- A lifting arm's forearm is made of 80 mm square steel tube, wall 5, outer corner radius 10. It turns through 45° at each of two corners.
- At each corner both tube ends are cut at 22.5° and welded to this piece, which lies between them.
- It must stop the tube walls from folding in or out where the pull and push in them change direction.
- Bending at the corner is up to 1.6 kN m, or 49 MPa in the tube.
- The tube between the two corners would otherwise be closed at both ends during welding.
- Painted with the arm, used indoors. 300 a year.

At 49 MPa one wall of the tube carries about 18 kN. Turning that through 45° leaves 18 × 2 × sin 22.5° = 14 kN pushing across the corner, which a bare 5 mm wall would take in bending. A plate in the joint ties the inner and outer walls together and takes it in its own plane.

The cut end of the tube measures 80 × 86.6 mm. The plate is 88 × 95 mm, so it stands out about 4 mm all round as a land for the weld. Its corners are rounded to 10 mm, like the tube's.

At 8 mm thick it sees about 25 MPa across the 20 mm hole in its middle. That hole lets hot air out of the middle tube while the last seam is welded. It's laser-cut S355, flat, with no further work.

The part in build123d (millimetres):

```python
"""Knee plate."""

from build123d import *

KNEE_PLATE, KNEE_T, KNEE_VENT = (95, 88), 8, 20  # stiffens each mitre


def holes(points, d):
    """Round holes in the current sketch."""
    with Locations(*points):
        Circle(d / 2, mode=Mode.SUBTRACT)


def flat_plate(length, width, thickness, corner=2, *patterns):
    """A plate about its middle; each pattern is (points, diameter)."""
    with BuildPart() as plate:
        with BuildSketch():
            RectangleRounded(length, width, corner)
            for points, d in patterns:
                holes(points, d)
        extrude(amount=thickness)
    return plate.part


result = flat_plate(*KNEE_PLATE, KNEE_T, 10, ([(0, 0)], KNEE_VENT))
```
